A pen draws on paper that lies on this turning table. The machine is a wooden toy, so the table should look the part.

1. The pen's ring is up to 113 mm across, about the table's axis.
2. Paper clips at the edge hold the sheet and reach 8.5 mm inward. They must stay clear of the pen by 8 mm or more.
3. An upright shaft stands 100 mm from the axis. The clips stick out by up to 7 mm and must pass it.
4. From below, a 3 mm knurled axle enters at the centre and ends 3.5 mm above the table's underside. It must not touch the paper.
5. The table lies on a flat plastic drum 33 mm across.
6. A hand may press 5 N down at the edge.
7. It turns at 14 rpm and should run true. 20,000 a year, indoors.

The ring, the gap to the clips and their reach add up to 113 + 2 x (8 + 8.5) = 146 mm, so I make the table 150 mm. With its clips it still passes the shaft's centre by 18 mm.

At 4 mm thick the table's top stands 0.5 mm above the axle's end. Pressed with 5 N at the edge, it bends over the drum, 58 mm further in: 290 N·mm on a strip as wide as the drum, with a modulus of 88 mm³, is 3.3 MPa. Plywood bears that in both directions, while a solid board would be weak across its grain and cup with the weather.

Hole and rim are routed in one set-up, so the rim runs true to the axle. The hole is 2.9 mm, for the knurl to bite, and has a small countersink on top, so that no fibres are pushed up under the paper. The upper edge is broken by 0.3 mm, for fingers and for the clips to slide on.

The part in CadQuery (millimetres):

```python
"""Turntable."""

import cadquery as cq

EDGE_BREAK = 0.3
TABLE_D = 150
TABLE_T = 4
TABLE_HOLE_D, TABLE_SINK_D = 2.9, 3.6

disc = (
    cq.Workplane("XY")
    .circle(TABLE_D / 2)
    .extrude(TABLE_T)
    .faces(">Z")
    .edges()
    .chamfer(EDGE_BREAK)
    .faces(">Z")
    .workplane(origin=(0, 0, TABLE_T))
    .cskHole(TABLE_HOLE_D, TABLE_SINK_D, 90)
)

result = disc
```
